- Moving plate of a spring-applied brake; positions from the motor's axis.
- Front: a friction lining, 65 mm outside and 53 inside.
- Back: a magnet with ring poles, 25 to 47 mm and 66 to 80 mm across. It pulls the plate over 0.15 mm new, 0.3 worn.
- Six springs, 7 mm across, push on a 36 mm circle with 565 N together.
- Three fixed spacers, 7 mm across, on a 73 mm circle at 0°, 120° and 240°, guide it and take its torque, 7.5 N m.
- Two 6 mm tubes pass at a radius of 38.3 mm, at 165° and 195°.
- A 22 mm shaft turns in the middle. Housing bore 92 mm.
- To open, it must carry 0.9 mWb.
- 8,000 a year, dry, hot.

The flux sets the thickness. It all crosses the plate at the inner pole's edge, 47 mm across. At 4.8 mm that is 709 mm², and 0.9 mWb makes 1.3 T. At 3.5 mm it would be 1.7 T, where mild steel saturates and the pull drops.

S235 is magnetically soft enough and blanks well. Both faces are ground, since the thickness counts in the air gap. They are phosphated and not plated, because the lining rubs on one of them.

The plate is 80 mm across, like the magnet, with a 25 mm bore that clears the shaft by 1.5 mm. Three open notches, 7.2 mm wide, slide on the spacers. Each bears about 70 N, and they end 0.4 mm outside the lining. Two more notches, 7 mm wide, let the tubes by.

CAD program (CadQuery, mm):

```python
"""Brake armature."""

import cadquery as cq

BRAKE_D = 80
ARMATURE_T = 4.8
NOTCH_PLAY = 0.2
FIELD_BORE = 25
BOLT_PCD = 73
SPACER_D = 7
TUBE_R = 38.3
TUBE_GROOVE = 7
PHASE_TURN = 195
SENSOR_TURN = 165

BOLTS = 3


def tube_grooves():
    """Notches in the brake's rim for the two lead tubes."""
    return (
        cq.Workplane("XY")
        .polarArray(TUBE_R + TUBE_GROOVE / 2, SENSOR_TURN, PHASE_TURN - SENSOR_TURN, 2)
        .slot2D(2 * TUBE_GROOVE, TUBE_GROOVE)
        .extrude(ARMATURE_T)
    )


spacer_notches = (
    cq.Workplane("XY")
    .polarArray((BOLT_PCD + SPACER_D) / 2, 0, 360, BOLTS)  # it slides on the spacers, which take its torque
    .slot2D(2 * SPACER_D + NOTCH_PLAY, SPACER_D + NOTCH_PLAY)
    .extrude(ARMATURE_T)
)

plate = (
    cq.Workplane("XY")
    .circle(BRAKE_D / 2)
    .circle(FIELD_BORE / 2)
    .extrude(ARMATURE_T)
    .cut(spacer_notches)
    .cut(tube_grooves())
)

result = plate
```
